- Job: carry the shaft on which a robot hand's thumb rolls, in front of the palm's frame plate.
- Datum: the roll axis where it meets the plate's front face. Heights go out of the palm.
- The shaft runs in two bushes, 8 bore × 10 outside × 4 long, one on each side of a lever hub. The hub is 4.16 thick, centred at height 5.2.
- The plate is 3.5 thick and has a 10 mm hole on the axis.
- The lever hangs toward the wrist, 11.3 to its pin. From 7.8 mm off the axis outward it is 5 thick, centred at the hub's height. It swings from 35° toward the little finger to 15° the other way. Its rod leaves toward the little finger.
- Lever and rod are already in place; this part slides over them from the thumb's side.
- A block stands 9 mm from the axis on the little-finger side.
- Loads: 425 N from the rod, and 20 N at the thumb's tip, up to 130 mm in front of the outer bush.
- 500 a year, indoors.

The thumb's 20 N acts far in front, so the bushes need some distance between them. Set against the hub's two sides, they are 8.2 mm apart between centres, and the front one takes 20 × (130 + 8.2) / 8.2 = 340 N from it. The rod acts midway between them and adds up to 425 / 2 = 210 N, so the front one must bear 550 N.

Both seats belong in one piece, so that they line up. I mill it from 7075-T6 and bore them together. A 4.23 mm slot between them leaves the hub 0.07 mm of play. The slot is open toward the little finger and the wrist, which lets the bracket slide over the lever and the lever swing.

The outer seat hangs on a 2.7 mm web above the slot and a 2.5 mm wall at its closed side. The web alone, less its screw holes, sees 550 N × 6.2 mm / 16 mm³ = 210 MPa if all of that bends it the thin way. 7075-T6 yields near 500 MPa, so it holds.

The rear bush stands 0.9 mm into the plate's hole and centres the bracket. It is pressed in from behind, once the bracket has slid into place. Three M2 screws from behind hold it, the lowest in a thin foot of 2.5 mm, which the lever's thick end clears by 0.2 mm.

CAD program (FreeCAD, mm):

```python
"""Roll bracket, in the hand's coordinates: x runs toward the little finger, y out of the palm, z toward the fingertips.

The brief's datum lies at (-28, -1.8, 38).
"""

import math
import FreeCAD as App
import Part
from FreeCAD import Vector

THUMB_BASE = (-28, 27, 38)  # where the roll and swing axes cross
RUN = 0.07
ROLL_BUSH = (8, 10, 4)
PLATE_FRONT = -1.8
ROLL_SCREW = (3.4, 33)
ROLL_SCREWS, ROLL_LOW_SCREW, ROLL_R, ROLL_FOOT = [(-34.5, 43.2), (-21.5, 43.2)], (-28, 30.3), 6.8, 2.5
ROLL_HUB = 4.16
ROLL_LANDS = (ROLL_SCREW[0] - (ROLL_HUB + RUN) / 2, ROLL_SCREW[0] + (ROLL_HUB + RUN) / 2)  # the bracket's slot, between its two bushes
ROLL_FRONT = ROLL_LANDS[1] + ROLL_BUSH[2]


def along_y(edges, start, end):
    """Extrudes a closed outline, drawn at y = start, to y = end."""
    return Part.Face(Part.Wire(edges)).extrude(Vector(0, end - start, 0))


def belt(circles, y):
    """The outline that a belt makes round circles (x, z, radius), given anticlockwise."""
    touch = []
    for (u0, v0, r0), (u1, v1, r1) in zip(circles, circles[1:] + circles[:1]):
        touch.append(math.atan2(v1 - v0, u1 - u0) - math.acos((r0 - r1) / math.hypot(u1 - u0, v1 - v0)))

    def on(c, a):
        return Vector(c[0] + c[2] * math.cos(a), y, c[1] + c[2] * math.sin(a))

    edges = []
    for k, c in enumerate(circles):
        wrap = (touch[k] - touch[k - 1]) % math.tau
        edges.append(Part.Arc(on(c, touch[k - 1]), on(c, touch[k - 1] + wrap / 2), on(c, touch[k])).toShape())
        edges.append(Part.LineSegment(on(c, touch[k]), on(circles[(k + 1) % len(circles)], touch[k])).toShape())
    return edges


def holes(places, d, start, end):
    return [Part.makeCylinder(d / 2, end - start, Vector(u, start, v), Vector(0, 1, 0)) for u, v in places]


x, _, z = THUMB_BASE
(x0, top), (x1, _) = ROLL_SCREWS

# the round boss with its two screw ears
reach = math.sqrt(ROLL_R**2 - 2**2)
corners = [
    Vector(x + reach, PLATE_FRONT, z + 2),
    Vector(x1 + 2.2, PLATE_FRONT, z + 2),
    Vector(x1 + 2.2, PLATE_FRONT, top + 2.4),
    Vector(x0 - 2.2, PLATE_FRONT, top + 2.4),
    Vector(x0 - 2.2, PLATE_FRONT, z - 2),
    Vector(x - reach, PLATE_FRONT, z - 2),
]
edges = [Part.LineSegment(a, b).toShape() for a, b in zip(corners, corners[1:])]
edges.append(Part.Arc(corners[-1], Vector(x, PLATE_FRONT, z - ROLL_R), corners[0]).toShape())
body = along_y(edges, PLATE_FRONT, ROLL_FRONT)

# the foot round the low screw
foot = along_y(belt([(x, z, 4), (*ROLL_LOW_SCREW, 2.2)], PLATE_FRONT), PLATE_FRONT, PLATE_FRONT + ROLL_FOOT)
body = body.fuse(foot).removeSplitter()

# the slot, with rounded upright corners
slot = Part.makeBox(20.2, ROLL_LANDS[1] - ROLL_LANDS[0], 13.9, Vector(x - 6.2, ROLL_LANDS[0], z - 9))
slot = slot.makeFillet(1.5, [e for e in slot.Edges if e.BoundBox.ZLength > 1])
body = body.cut(slot)

for hole in holes([(x, z)], ROLL_BUSH[1], -3, 10) + holes(ROLL_SCREWS + [ROLL_LOW_SCREW], 2, -3, 10):
    body = body.cut(hole)

result = body
Part.show(result)
```
